On the collar of a Venus lander a removable pod covers a small light instrument, and something must hold both. Heights are above the ground and radii from the centre line. The collar's outside is at radius 400 mm at height 970, and flares in a 200 mm concave curve to 426 mm at height 880. The pod's inner face lies at radius 480.5, where two M4 screws come in radially at heights 890 and 960. Inside the pod there is room from height 870 to 1,005. The instrument's shelf is welded to one side at height 900. Pod, instrument and shelf weigh about 0.7 kg and see 170 g downward, cold; later the gas is at 490 °C. Two are needed a year.

The load is 0.7 × 9.81 × 170 = 1.2 kN, pulling down on a bracket that stands out 80 mm at most. An upright plate takes that on edge. It is 90 mm high and 8 mm thick, so bending at the collar is about 1,200 × 80 / (8 × 90² / 6) = 9 MPa.

The screws set the thickness, not the stress: an M4 thread in the edge leaves 2 mm of metal on each side. Both threads are 11 mm deep. The front edge stops 0.1 mm short of the pod, so the screws draw the pod onto it.

The back edge follows the collar's flare with 0.05 mm of gap, ready for welding. Laser cutting gives that curve at no extra work in titanium grade 2 plate, which welds to the collar. The edge holes are then drilled and tapped in a jig.

The model, in CadQuery:

```python
"""Pod web."""

from math import acos, cos, degrees, radians, sin
import cadquery as cq

COARSE = {1.6: 0.35, 3: 0.5, 4: 0.7, 5: 0.8, 6: 1, 8: 1.25, 10: 1.5, 12: 1.75}  # ISO 261 pitches
FIT = 0.1
CENTRE_Z = 580
SKIN_R = 520
COLLAR_R = 400
COLLAR_BLEND = 200
BLISTER_X = 384
BLISTER_T = 1.5
BLISTER = [(0, 798), (98, 868), (98, 1008), (0, 1041)]
POD_WEB_T, POD_WEB_Z, POD_SCREW_Z = 8, (880, 970), (890, 960)  # the pod is screwed to a web once the light guide is plugged in


def arc(centre, radius, start, end, steps):
    angles = [radians(start + (end - start) * k / steps) for k in range(steps + 1)]
    return [(centre[0] + radius * cos(a), centre[1] + radius * sin(a)) for a in angles]


def radius_at(line, z):
    return next(a[0] + (b[0] - a[0]) * (z - a[1]) / (b[1] - a[1]) for a, b in zip(line, line[1:]) if (a[1] - z) * (b[1] - z) <= 0 and a[1] != b[1])


def tapped(at, d, length):
    """The metal that a tapped hole takes out, going in along -X."""
    pitch = COARSE[d]
    depth = length + 2.5 * pitch
    core = round(d - pitch, 1) / 2
    return (
        cq.Workplane("XZ", origin=at)
        .polyline([(0, 0), (0, d / 2), (-length, d / 2), (-length, core), (-depth, core), (-depth - 0.6 * core, 0)])
        .close()
        .revolve(360, (0, 0), (1, 0))
    )


BLEND_ANGLE = degrees(acos((COLLAR_R + COLLAR_BLEND) / (SKIN_R + COLLAR_BLEND)))
BLEND_Z = CENTRE_Z + (SKIN_R + COLLAR_BLEND) * sin(radians(BLEND_ANGLE))
BLEND = arc((COLLAR_R + COLLAR_BLEND, BLEND_Z), COLLAR_BLEND, 180, 180 + BLEND_ANGLE, 9)

(low, high), front = POD_WEB_Z, BLISTER_X + BLISTER[1][0] - BLISTER_T - FIT
scribed = [(radius_at(BLEND, z) + FIT / 2, z) for z in (high, *[z for _, z in BLEND if low < z < high], low)]
web = (
    cq.Workplane("XZ")
    .polyline(scribed + [(front, low), (front, high)])
    .close()
    .extrude(POD_WEB_T / 2, both=True)
)
for z in POD_SCREW_Z:
    web = web.cut(tapped((front, 0, z), 4, 11))

result = web
```
